This part bolts a servo motor to its machine, carries the front bearing and houses the brake. Measure rearward from the flange face.

- Machine: 126 mm square flange, 110 j6 spigot 3.5 mm high, four M8 bolts on a 130 mm circle, on the diagonals.
- Bearing: 55 mm outside, 13 wide, front face at 4.5. It locates the rotor. A circlip 39 mm across turns in front of it, and a press tool must reach the inner ring.
- Brake: 85 mm across, face at 21, four M5 threads on a 67 mm circle, on the axes. Its pilot enters the bearing's seat, behind the outer ring. At the top its socket reaches 51 mm from the axis.
- Stator ring: joint at 55.5, spigot 106 mm by 4 long, M5 threads at (32, 53) and (-21, 56.2), repeated every 90°.
- Screws: M5 cap screws from the front, eight into the ring and four into the brake, each head on a copper sealing washer 9 mm across and 1 thick.

Loads are 700 N radial, 25 mm ahead of the flange, 250 N axial and 13.2 N m. It must keep out splashes and lead heat to the machine. We need 20,000 a year.

The part joins a deep pot to a thick flange and must conduct heat, so I die-cast it in A380 and machine only fits, faces and holes. The register, brake face and bearing seat are turned from the same side, which keeps rotor and stator in line.

The seat is 55.02 mm, for a bonded ring. A lip with a 49 mm bore stops the bearing and leaves room for the circlip and the press tool. The brake screws are sunk 12 mm from the front. Their sinks leave 1.2 mm of wall beside the seat, so no larger bearing fits.

The flange is 10 mm thick under the bolts. The M5 heads for the ring are sunk 7 mm, clear of the machine's face. The front wall is dished and thins to about 2 mm near the spigot, so ribs 3 mm thick and 7 high back it. Hollows in the lobes and corners keep the casting's walls even.

CAD program (build123d, mm):

```python
"""Front shield."""

import functools
import math
from build123d import *

HALF = 63  # shaft height, half of the body's width
FRONT_L = 55.5
STOCK, CORED_UNDER = 0.4, 0.6  # on faces that are machined, and in holes that are drilled out
HOLLOW_R, CAST_R = 3.5, 0.8
DRAFT = 0.7
BOSS_DRAFT = 3
LEAD_IN = 0.5
LOBE, CROWN_R, LOBE_EDGE_R = 39, 500, 2
SCOOP_R, SCOOP_BLEND_R = 8.3, 4  # about each flange bolt: it clears an ISO 7089 M8 washer
FLANGE_T, FLANGE_RIM_T, FLANGE_CORNER_R, FLANGE_EDGE_R = 10, 9, 24, 1.2  # thickness under the bolts, and at the rim
SPIGOT_D, SPIGOT_H = 110, 3.5  # j6
MOUNT_PCD, MOUNT_D, MOUNT_SEAT_D = 130, 9, 17.5
DISH_D, DISH_FLOOR_D, DISH_DEEP, DISH_SHALLOW = 105, 103, 5.5, 3
LIP_D, NOSE_D, NOSE_FOOT_D, NOSE_AT = 49, 53, 58, 1.5  # the nose stays behind a hub that lies on the shaft's shoulder
FRONT_FLOOR, FRONT_HUB_D, BRAKE_AT = 7.5, 64, 21
RIB_T, RIB_H = 3, 7
FRONT_HOLLOW, SHIELD_PAD, SCOOP_BACK_R = (-23, 35.6, 57.5), (12, 4), 11.2  # hollow: left, right, top
CORNER_CORE, CORNER_CORE_D, CORNER_FLOOR, CORNER_RELIEF = (-31.8, 53), 9, 4, (-32.5, 43.2)  # they keep the wall even
REGISTER_D = 106
REGISTER_L = 4
SHIELD_SCREWS = [(32, 53), (-21, 56.2)]  # in each lobe
M5_CLEAR, M5_SINK_D, SHIELD_SINK = 5.5, 9.5, 7
BRAKE_PCD, BRAKE_BOSS_D, BRAKE_SINK = 67, 14, 12
PANEL_FROM = 10.5
PANEL_W = 39
PANEL_FLOOR = 61.1
FRONT_BEARING, FRONT_BEARING_AT = (30, 38, 55, 13), 4.5  # 6006: bore, inner ring, outside, width
BOND_GAP = 0.02  # on the diameter of a bonded seat
BRAKE_D = 85


def slope(degrees):
    return math.tan(math.radians(degrees))


def turned(point, degrees):
    c, s = math.cos(math.radians(degrees)), math.sin(math.radians(degrees))
    return (point[0] * c - point[1] * s, point[0] * s + point[1] * c)


def around(points, count=4):
    return [turned(p, 360 * k / count) for k in range(count) for p in points]


MOUNT_HOLES = around([turned((MOUNT_PCD / 2, 0), 45)])
SHIELD_HOLES = around(SHIELD_SCREWS)
BRAKE_HOLES = around([(0, BRAKE_PCD / 2)])


def half_section(points, blends=None):
    """A profile of (radius, z) to revolve about z; blends gives corner radii by the corner's number."""
    with BuildSketch(Plane.XZ) as profile:
        with BuildLine():
            Polyline(*points, close=True)
        make_face()
        for k, radius in (blends or {}).items():
            fillet(profile.vertices().sort_by_distance((*points[k], 0))[0], radius)
    return profile.sketch


def body_section(z, half, lobe, crown, edge_r, hollow_r, yoke_r=0, scoop_at=MOUNT_PCD / 2):
    """Four lobes whose faces fall by crown toward their edges; between them a scoop, or the round back of the yoke."""
    middle = scoop_at / math.sqrt(2)
    with BuildSketch(Plane.XY.offset(z)) as section:
        with BuildLine():
            for angle in range(0, 360, 90):
                a, top, b, c = (turned(p, angle) for p in [(lobe, half - crown), (0, half), (-lobe, half - crown), (crown - half, lobe)])
                if crown:
                    ThreePointArc(a, top, b)
                else:
                    Line(a, b)
                if yoke_r:
                    foot = math.sqrt(yoke_r**2 - lobe**2)
                    back = ThreePointArc(turned((-lobe, foot), angle), turned((yoke_r, 0), angle + 135), turned((-foot, lobe), angle))
                    Line(b, back @ 0)
                    Line(back @ 1, c)
                else:
                    Polyline(b, turned((-lobe, middle), angle), turned((-middle, lobe), angle), c)
        make_face()
        if yoke_r:
            fillet(section.vertices().sort_by_distance((0, 0, 0))[:8], hollow_r)
        else:
            with PolarLocations(scoop_at, 4, 45):
                Circle(hollow_r, mode=Mode.SUBTRACT)
            fillet(section.vertices().sort_by_distance((0, 0, 0))[:8], SCOOP_BLEND_R)
        fillet(section.vertices().sort_by_distance((0, 0, 0))[-8:], edge_r)
    return section.sketch


def circles(z, places, diameter):
    with BuildSketch(Plane.XY.offset(z)) as sketch:
        with Locations(*places):
            Circle(diameter / 2)
    return sketch.sketch


def side_panels(seam):
    """The mouths of the two sunk side panels, at the seam that they cross."""
    with BuildSketch(Plane.XY.offset(seam)) as panels:
        with PolarLocations(PANEL_FLOOR, 2):
            Polygon((0, -PANEL_W / 2), (4, -PANEL_W / 2 - 3), (4, PANEL_W / 2 + 3), (0, PANEL_W / 2), align=None)
    return panels.sketch


def lobed_room(z, diameter, hollow, channels=(), scoop_back=0):
    """The inside of a casting: round at the corners, and hollowed into each lobe so that the wall stays even."""
    left, right, top = hollow
    with BuildSketch(Plane.XY.offset(z)) as room:
        Circle(diameter / 2)
        with PolarLocations(0, 4):
            with Locations(((left + right) / 2, top)):
                RectangleRounded(right - left, 26, HOLLOW_R, align=(Align.CENTER, Align.MAX))
            for x, y in channels:
                with Locations((x, y - 5)):
                    SlotCenterToCenter(10, 2 * HOLLOW_R, rotation=90)
        if scoop_back:
            with PolarLocations(MOUNT_PCD / 2, 4, 45):
                Circle(scoop_back, mode=Mode.SUBTRACT)
        fillet([v for v in room.vertices() if abs(math.hypot(v.X, v.Y) - diameter / 2) < 0.001], 2)
    return room.sketch


def facing(cut, way):
    """What a facing cut along these points takes off."""
    clear = cut[0][1] + way * 5
    return half_section([*cut, (cut[-1][0], clear), (cut[0][0], clear)])


def ribs(z, inner, outer, count, start):
    with BuildSketch(Plane.XY.offset(z)) as sketch:
        with PolarLocations((inner + outer) / 2, count, start):
            Rectangle(outer - inner, RIB_T)
    return sketch.sketch


def edges_at(part, z, inner, outer):
    """The edges that lie at height z, between two radii."""
    level = part.edges().filter_by(Plane.XY).filter_by_position(Axis.Z, z - 0.001, z + 0.001)
    return [edge for edge in level if inner < math.hypot(*tuple(edge @ 0.5)[:2]) < outer]


def front_section_sizes(z):
    """half, lobe, crown, edge and scoop radius of the front shield, which its draft narrows toward the rear."""
    inset = (z + STOCK) * slope(DRAFT)
    radius, lobe = CROWN_R - inset, LOBE - inset
    return HALF - inset, lobe, radius - math.sqrt(radius**2 - lobe**2), LOBE_EDGE_R - inset, SCOOP_R + inset


@functools.cache
def front_shield_casting():
    seat, hub_top, mouth = FRONT_BEARING[2] / 2 - STOCK, BRAKE_AT + STOCK, FRONT_L + STOCK
    with BuildPart() as shield:
        with BuildSketch(Plane.XY.offset(-STOCK)) as flange:
            Rectangle(3 * HALF, 3 * HALF)
            for angle in range(0, 360, 90):
                with Locations(Location(turned((CROWN_R - HALF, 0), angle), angle)):
                    Circle(CROWN_R, mode=Mode.INTERSECT)
            fillet(flange.vertices(), FLANGE_CORNER_R)
        extrude(amount=FLANGE_RIM_T + STOCK, taper=DRAFT)
        fillet(shield.edges().group_by(Axis.Z)[-1], FLANGE_EDGE_R)
        foot = FLANGE_RIM_T - 2 * FLANGE_EDGE_R
        extrude(body_section(foot, *front_section_sizes(foot)), mouth - foot, dir=(0, 0, 1), taper=DRAFT)
        extrude(circles(FLANGE_RIM_T, MOUNT_HOLES, MOUNT_SEAT_D), FLANGE_T - FLANGE_RIM_T, taper=10)
        extrude(side_panels(mouth), mouth - PANEL_FROM, dir=(0, 0, -1), taper=DRAFT, mode=Mode.SUBTRACT)
        extrude(circles(-STOCK, [(0, 0)], SPIGOT_D + 3 * STOCK), SPIGOT_H, dir=(0, 0, -1), taper=BOSS_DRAFT)
        with BuildPart(mode=Mode.SUBTRACT) as room:
            extrude(lobed_room(mouth, REGISTER_D - 2 * STOCK, FRONT_HOLLOW, [SHIELD_SCREWS[1], CORNER_RELIEF], SCOOP_BACK_R), mouth - FRONT_FLOOR, dir=(0, 0, -1), taper=0.9)
            fillet(room.edges().group_by(Axis.Z)[0], CAST_R)
            extrude(circles(FRONT_FLOOR, SHIELD_HOLES, SHIELD_PAD[0]), SHIELD_PAD[1], taper=BOSS_DRAFT, mode=Mode.SUBTRACT)
        extrude(circles(FRONT_FLOOR, [(0, 0)], FRONT_HUB_D), hub_top - FRONT_FLOOR, taper=BOSS_DRAFT)
        extrude(circles(FRONT_FLOOR, BRAKE_HOLES, BRAKE_BOSS_D), hub_top - FRONT_FLOOR, taper=BOSS_DRAFT)
        fillet(edges_at(shield, FRONT_FLOOR, 0, BRAKE_D / 2), CAST_R)
        for reach, start in ((FRONT_HOLLOW[2], 0), (REGISTER_D / 2, 45)):
            extrude(ribs(FRONT_FLOOR, FRONT_HUB_D / 2 - 2, reach, 4, start), RIB_H, taper=BOSS_DRAFT)
        dish = [(0, -SPIGOT_H - STOCK), (DISH_D / 2, -SPIGOT_H - STOCK), (DISH_FLOOR_D / 2, DISH_DEEP), (BRAKE_PCD / 2 + 5, DISH_SHALLOW),
                (NOSE_FOOT_D / 2, DISH_SHALLOW), (NOSE_D / 2, NOSE_AT), (LIP_D / 2 - STOCK - 0.2, NOSE_AT)]
        bore = [(LIP_D / 2 - STOCK, FRONT_BEARING_AT + STOCK), (seat - 0.5, FRONT_BEARING_AT + STOCK), (seat + 0.1, hub_top), (0, hub_top)]
        revolve(half_section(dish + bore, {2: 1}), Axis.Z, mode=Mode.SUBTRACT)
        for places, diameter, depth in ((SHIELD_HOLES, M5_SINK_D, SHIELD_SINK), (BRAKE_HOLES, M5_SINK_D, BRAKE_SINK), (MOUNT_HOLES, MOUNT_D, FLANGE_RIM_T)):
            extrude(circles(-STOCK, places, diameter - CORED_UNDER), depth, taper=BOSS_DRAFT, mode=Mode.SUBTRACT)
        extrude(circles(hub_top, BRAKE_HOLES, M5_CLEAR - CORED_UNDER), BRAKE_AT - BRAKE_SINK - 1, dir=(0, 0, -1), taper=BOSS_DRAFT, mode=Mode.SUBTRACT)
        extrude(circles(mouth, around([CORNER_CORE]), CORNER_CORE_D), mouth - CORNER_FLOOR, dir=(0, 0, -1), taper=0.9, mode=Mode.SUBTRACT)
    return shield.part


FRONT_FACE_CUT = [(DISH_D / 2 - 1, -SPIGOT_H), (SPIGOT_D / 2 - LEAD_IN, -SPIGOT_H), (SPIGOT_D / 2, LEAD_IN - SPIGOT_H), (SPIGOT_D / 2, 0), (80, 0)]
FRONT_REGISTER_CUT = [(REGISTER_D / 2 + LEAD_IN, FRONT_L), (REGISTER_D / 2, FRONT_L - LEAD_IN), (REGISTER_D / 2, FRONT_L - REGISTER_L), (REGISTER_D / 2 - 1.5, FRONT_L - REGISTER_L - 1.5)]
FRONT_SEAT_R = (FRONT_BEARING[2] + BOND_GAP) / 2  # the outer ring is bonded against the lip
FRONT_SEAT_CUT = [(FRONT_SEAT_R + LEAD_IN, BRAKE_AT), (FRONT_SEAT_R, BRAKE_AT - LEAD_IN), (FRONT_SEAT_R, FRONT_BEARING_AT), (LIP_D / 2, FRONT_BEARING_AT), (LIP_D / 2, -1)]
BRAKE_FACE_R = (BRAKE_PCD + BRAKE_BOSS_D) / 2 + 1

with BuildPart() as shield:
    add(front_shield_casting())
    revolve(facing(FRONT_FACE_CUT, -1), Axis.Z, mode=Mode.SUBTRACT)
    revolve(half_section([(0, FRONT_L + 2), (80, FRONT_L + 2), (80, FRONT_L), *FRONT_REGISTER_CUT, (BRAKE_FACE_R, BRAKE_AT), *FRONT_SEAT_CUT, (0, -1)]), Axis.Z, mode=Mode.SUBTRACT)
    extrude(circles(0, MOUNT_HOLES, MOUNT_D), FLANGE_T, mode=Mode.SUBTRACT)
    extrude(circles(0, SHIELD_HOLES, M5_CLEAR), FRONT_L, mode=Mode.SUBTRACT)
    extrude(circles(0, SHIELD_HOLES, M5_SINK_D), SHIELD_SINK, mode=Mode.SUBTRACT)
    extrude(circles(0, BRAKE_HOLES, M5_CLEAR), BRAKE_AT, mode=Mode.SUBTRACT)
    extrude(circles(0, BRAKE_HOLES, M5_SINK_D), BRAKE_SINK, mode=Mode.SUBTRACT)

result = shield.part
```
